- A loose hoop that keeps a waste bag open on top of a plastic tub; the bag is folded over it.
- The tub's flat rim is 216 × 144 mm outside, with corners of 32 mm radius, and 200 × 128 mm inside.
- The hoop must lie on that rim without narrowing the opening.
- A gripper finger passes 76 mm behind the tub's centre.
- It is lifted off by hand at each bag change, and must not tear the bag.
- It is wiped with disinfectant.
- Its own weight has to hold the bag's edge down.
- 250 a year.

The hoop only needs a smooth round edge and some weight, so one length of 5 mm stainless wire does it, bent at four corners.

Its centre line is 210 × 138 mm with 29 mm corners, which runs 3 mm inside the rim's outer edge. The wire then covers 205 to 215 mm in length and 133 to 143 mm in width: it stays on the rim and clear of the opening. To the rear it ends 71.5 mm from the centre, inside the finger's 76 mm.

About 645 mm of this wire weighs 100 g, which rests on the bag's folded edge. The two ends meet in the middle of the rear side with a gap of 1 mm. I leave them unwelded, since the hoop carries no load that would open it; the ends must be deburred for the bag's sake. 304 stands the disinfectant without a coating that could chip.

CAD program (OpenSCAD, mm):

```openscad
// Tub ring. Holds a waste bag on the tub's rim; its ends meet at the rear.

$fn = 96;

TUB_L = 204;
TUB_W = 132;
TUB_R = 26;
TUB_RIM = 6;
RING_WIRE = 5;
RING_L = TUB_L + TUB_RIM;
RING_W = TUB_W + TUB_RIM;
RING_R = TUB_R + TUB_RIM / 2;
RING_GAP = 1;

x = RING_L / 2;
y = RING_W / 2;

// Sweeps a round wire along stations of [x, y, angle of the outward normal],
// listed clockwise as seen from above.
module wire(path, d) {
    n = $fn;
    last = len(path) - 1;
    points = [
        for (p = path, j = [0 : n - 1])
            let (t = 360 * j / n, r = d / 2 * cos(t))
                [p[0] + r * cos(p[2]), p[1] + r * sin(p[2]), d / 2 * sin(t)]
    ];
    sides = [
        for (i = [0 : last - 1], j = [0 : n - 1])
            let (k = (j + 1) % n)
                [i * n + k, i * n + j, (i + 1) * n + j, (i + 1) * n + k]
    ];
    start = [for (j = [0 : n - 1]) j];
    end = [for (j = [n - 1 : -1 : 0]) last * n + j];
    polyhedron(points, concat([start], sides, [end]), convexity = 4);
}

corners = [[1, 1], [1, -1], [-1, -1], [-1, 1]];
steps = 48; // per corner

path = concat(
    [[RING_GAP / 2, y, 90]],
    [
        for (k = [0 : 3], i = [0 : steps])
            let (a = 90 - 90 * k - 90 * i / steps)
                [
                    corners[k][0] * (x - RING_R) + RING_R * cos(a),
                    corners[k][1] * (y - RING_R) + RING_R * sin(a),
                    a
                ]
    ],
    [[-RING_GAP / 2, y, -270]]
);

wire(path, RING_WIRE);
```
